- One of an equal pair of spur gears that carries the last axis's drive across a robot's wrist, 1:1, on shafts 80 mm apart.
- Datum: the face of a 15×28×7 ball bearing on the same shaft. The gear clamps against its inner ring, Ø19.2 outside.
- A fixed lip with a Ø24 hole reaches from 0 to 6.
- A cover closes the room at 24.8. An end plate and a screw head, 4.2 mm together, stand on the gear's outer face.
- The room's wall has a radius of 44.9 about each shaft.
- Shaft Ø12 with a 4×4 key; peak torque 9.7 N m, reversing, in grease.
- Lost motion here shows at the gripper, after a 59:1 reducer.
- 800 a year.

Equal gears 80 mm apart have pitch circles of Ø80. Forty teeth of module 2 give exactly that, and the Ø84 tips clear the wall by 2.9 mm.

The load is light: 9.7 N m at 40 mm is 243 N, or about 25 MPa at the root of a 12 mm face. Wear and accuracy decide the rest, so the gear is 16MnCr5, turned, broached for its key, hobbed, case-hardened and ground. The pair has 0.24 mm of play at the pitch circle, or 0.34° at the shaft. The reducer leaves 0.006° of that at the gripper, which is 0.01 mm at 100 mm from the axis.

The hub does the awkward work. It is Ø22 to pass through the Ø24 lip, and steps down to Ø19 for its last millimetre, so it touches only the bearing's inner ring. The teeth begin at 7, which is 1 mm clear of the lip, and end at 19. With 4.2 mm of plate and screw on top, 1.6 mm remains under the cover.

The part in CadQuery (millimetres):

```python
"""Cross gear."""

import math
import cadquery as cq

KEY = {12: (4, 4, 2.5), 19: (6, 6, 3.5), 25: (8, 5, 3.1), 35: (10, 8, 5)}  # DIN 6885: wide, high, seat; a hollow 25 mm shaft takes the low form
BACKLASH = 0.12  # comes off each gear's teeth at the pitch circle, so a pair has 0.24


def polar(r, angle):
    return r * math.cos(math.radians(angle)), r * math.sin(math.radians(angle))


module = 2
teeth = 40
face = (7, 19)
shaft = 12  # keyed to a shaft of this size

pitch = module * teeth / 2
root = pitch - 1.25 * module
tip = pitch + module


def lathe_work():
    """A turned piece along z."""
    r = 0.8
    bend = r * math.sqrt(0.5)
    return (
        cq.Workplane("XZ")
        .moveTo(shaft / 2 + 0.5, 0)
        .lineTo(19 / 2, 0)
        .lineTo(19 / 2, 1)
        .lineTo(22 / 2, 1)
        .lineTo(22 / 2, face[0] - r)
        .threePointArc((22 / 2 + r - bend, face[0] - r + bend), (22 / 2 + r, face[0]))
        .lineTo(tip - 0.5, face[0])
        .lineTo(tip, face[0] + 0.5)
        .lineTo(tip, face[1] - 0.5)
        .lineTo(tip - 0.5, face[1])
        .lineTo(shaft / 2 + 0.5, face[1])
        .lineTo(shaft / 2, face[1] - 0.5)
        .lineTo(shaft / 2, 0.5)
        .close()
        .revolve(360, (0, 0), (0, 1))
    )


def half_tooth(r):
    """Half the angle that an involute tooth takes at this radius."""

    def roll(r):
        a = math.acos(min(1, pitch * math.cos(math.radians(20)) / r))
        return math.tan(a) - a

    return math.degrees((math.pi * module - 2 * BACKLASH) / (4 * pitch) + roll(pitch) - roll(r))


def involute():
    """The outline of a spur gear, with its first tooth along x."""
    low = max(pitch * math.cos(math.radians(20)), root)
    middle = (low + tip) / 2
    step = 360 / teeth
    outline = cq.Workplane("XY").moveTo(*polar(root, -half_tooth(root)))
    for k in range(teeth):
        angle = k * step
        outline = (
            outline.lineTo(*polar(low, angle - half_tooth(low)))
            .threePointArc(polar(middle, angle - half_tooth(middle)), polar(tip, angle - half_tooth(tip)))
            .threePointArc(polar(tip, angle), polar(tip, angle + half_tooth(tip)))
            .threePointArc(polar(middle, angle + half_tooth(middle)), polar(low, angle + half_tooth(low)))
            .lineTo(*polar(root, angle + half_tooth(root)))
            .threePointArc(polar(root, angle + step / 2), polar(root, angle + step - half_tooth(root)))
        )
    return outline.close()


def keyway():
    """A hub's keyway, along x."""
    wide, high, deep = KEY[shaft]
    return cq.Workplane("XY").box(shaft / 2 + high - deep + 0.3, wide, face[1], centered=(False, True, False))


result = lathe_work().intersect(involute().extrude(face[1] + 1)).cut(keyway())
```
